Nitrogen enters and leaves a wafer pod through four small check valves. All four use the same body, two of them turned over. Sizes are in mm along the valve's axis, from the outer face of its rubber seat.

- Seat: washer 27.3 across, 18 bore, z 0 to 1.5. It must stay in for good, without glue.
- Poppet: disc 20.5 across, z 1.5 to 2.8 when shut, with a 2.4 stem to z 7. It lifts 1.2 and must stay guided.
- Spring: 7 across outside, 6.6 inside, from the disc to z 6.5.
- Rubber grommet: holds the body in a 29.2 bore, on a floor with a 12 hole. A filter lies 10.6 above that floor, and gas must reach its whole face whichever way up the valve is.
- Flow: 5 l/min each, from a supply of only 15 mbar.
- Clean nitrogen; washing at up to 70 °C.
- 80,000 a year.

With only 15 mbar to spend, the passages must be wide. Six holes of 5 give 118 mm², more than the gap round the lifted disc, π × 20.5 × 1.2 = 77 mm².

The body is a cup 30 across, so the 29.2 rubber bore grips and seals it. With its rim it is 9.1 long, which leaves 1.5 free under the filter either way up. The end away from the seat is recessed by 0.7. Turned over, that end stands on the grommet's floor, which would otherwise cover the outer part of each hole.

A web 1.3 thick carries the spring and a central boss 5 across. The boss does three jobs: its 2.8 bore guides the stem, its end at z 4 stops the disc after 1.2, and it keeps the spring centred.

Injection moulded polycarbonate suits the volume and stands the washing. It can also be formed by heat: the rim is staked inward to a 25.6 opening, which traps the seat without glue.

The model, in build123d:

```python
"""Valve body. Check valve cartridge: seat down it is an inlet, seat up an outlet"""

from build123d import *

DRAFT, FINE_DRAFT = 1, 0.6  # degrees; the smaller on core pins and long polished faces
CUT = Mode.SUBTRACT
VALVE_D = 30
VALVE_H = 8.5
SEAT_D = 27
SEAT_T = 1.5
SEAT_RING = 0.6
DISC_T = 1.3
SPRING_L = 3.7
LIFT = 1.2
STEM_D = 2.4


def drafted(profile, z0, z1, mode=Mode.ADD, draft=DRAFT):
    """Extrudes a sketch from height z0 to z1, narrowing by the draft."""
    with BuildPart(mode=Mode.PRIVATE) as feature:
        extrude(profile.sketch, abs(z1 - z0), dir=(0, 0, 1), taper=draft)
    add(Pos(0, 0, z0) * (feature.part if z1 > z0 else feature.part.mirror(Plane.XY)), mode=mode)


def post(d, z0, z1, mode=Mode.ADD, draft=DRAFT):
    """A round boss or cored hole, d across at z0."""
    with BuildSketch() as profile:
        Circle(d / 2)
    drafted(profile, z0, z1, mode, draft)


staked = True

web = SEAT_T + DISC_T + SPRING_L
rim_bore, rim_h = (SEAT_D - 1.4, SEAT_RING) if staked else (SEAT_D, 1)
with BuildPart() as body:
    post(VALVE_D, 0, VALVE_H, draft=FINE_DRAFT)
    post(SEAT_D + 2, 0, -rim_h)  # rim, heat-staked over the seat
    post(rim_bore, -rim_h, 0, CUT, 0)
    post(SEAT_D, 0, SEAT_T, CUT)
    post(SEAT_D - 1, SEAT_T, web, CUT)
    post(SEAT_D - 1, VALVE_H, web + 1.3, CUT)
    post(5, web, SEAT_T + DISC_T + LIFT)
    post(STEM_D + 0.5, 0, VALVE_H, CUT, FINE_DRAFT)
    with PolarLocations(7, 6):
        post(5, web, VALVE_H, CUT, 0)

result = body.part
```
